- Internal gear that turns a mower's wheel hub at up to 64 rpm, 6.7 N m at peak.
- Meshes with three planets: 63 teeth, module 0.5, pressure angle 20 degrees, face 6 wide, centres 19.5 mm from the wheel axis.
- Sits in an aluminium hub shell: bore 81.0 mm, 9.1 deep, with a shoulder at the bottom that is open inside 78.5. It must carry the torque without keys.
- Datum: that shoulder. The planets' faces lie 1 to 7 mm from it.
- Goes on along the axis with the hub shell, over the planets' pin carrier, whose three ears reach 34.92 mm from the wheel axis.
- The hub can run 60 K warmer than at assembly.
- Lubricated and sealed from dirt.
- 240,000 a year.

Planet centres at 19.5 mm plus a planet pitch radius of 15.75 mm put the ring's pitch radius at 35.25 mm. At module 0.5 that is 141 teeth. Shaping so many small teeth would be slow, so the ring is pressed from steel powder with the teeth formed by the core rod, then sintered and hardened.

At peak the teeth carry 6.7/0.03525 = 190 N, or 63 N at each planet, which is light. The ring is 8 mm wide, 1 mm more than the planets on each side, so small errors along the axis cost no tooth contact.

The teeth reach only 0.2 mm inside the pitch circle, so their tips stand 35.25 - 0.2 = 35.05 mm from the axis and pass the pin carrier's ears with a gap of 0.13 mm. Teeth that reached 0.45 mm inside it would foul the ears by 0.12 mm, and the hub couldn't be slid on. The short teeth cost some overlap. With the planets' tips 16.25 mm from their own centres, the path of contact is 1.92 mm long and the base pitch 1.48 mm, a contact ratio of 1.3 instead of 1.8. The next pair still meets before the last one parts, and a single tooth carries a planet's 63 N easily.

The outside is ground to 81.09 mm, which gives 0.09 mm of squeeze in the bore. Aluminium grows more than steel: over 60 K the bore gains about 0.05 mm on the ring. Some squeeze remains, and retaining compound backs it up. Tapered leads, 0.25 mm deep over 1 mm, start the ring straight at either end. The rim behind the tooth roots is 4.7 mm thick.

The part in CadQuery (millimetres):

```python
"""Ring gear."""

import math
import cadquery as cq


def polar(radius, degrees):
    return radius * math.cos(math.radians(degrees)), radius * math.sin(math.radians(degrees))


MODULE = 0.5
SUN = 15
PLANET = 63
GEAR_W = 8
BACKLASH = 0.1
RING = SUN + 2 * PLANET
RING_PRESS = 0.09
RING_LEAD = (0.25, 1)
RING_D = 81


def teeth(count, tip, root, thin):
    """An involute outline with a tooth on +X: tip and root in modules from the pitch circle, each tooth thinned by so much."""
    pitch = MODULE * count / 2
    base = pitch * math.cos(math.radians(20))
    involute = lambda r: math.sqrt(r * r / base ** 2 - 1) - math.acos(base / r)
    half = lambda r: math.degrees((math.pi * MODULE / 2 - thin) / (2 * pitch) + involute(pitch) - involute(r))
    low, high = pitch - root * MODULE, pitch + tip * MODULE
    middle = (low + high) / 2
    at = lambda r, s, k: polar(r, k * 360 / count + s * half(r))

    profile = cq.Workplane("XY").moveTo(*at(low, -1, 0))
    for k in range(count):
        if k:
            profile = profile.lineTo(*at(low, -1, k))
        profile = (
            profile.threePointArc(at(middle, -1, k), at(high, -1, k))
            .lineTo(*at(high, 1, k))
            .threePointArc(at(middle, 1, k), at(low, 1, k))
        )
    return profile.close()


def ring_gear_rim():
    r, (lead, run) = (RING_D + RING_PRESS) / 2, RING_LEAD
    return [(r - lead, 0), (r, run), (r, GEAR_W - run), (r - lead, GEAR_W)]


ring = (
    cq.Workplane("XZ")
    .polyline([(0, 0), *ring_gear_rim(), (0, GEAR_W)])
    .close()
    .revolve(360, (0, 0), (0, 1))
)
ring = ring.cut(teeth(RING, 1.25, 0.4, -BACKLASH / 2).extrude(GEAR_W))  # short teeth, which pass the pin carrier's ears

result = ring
```
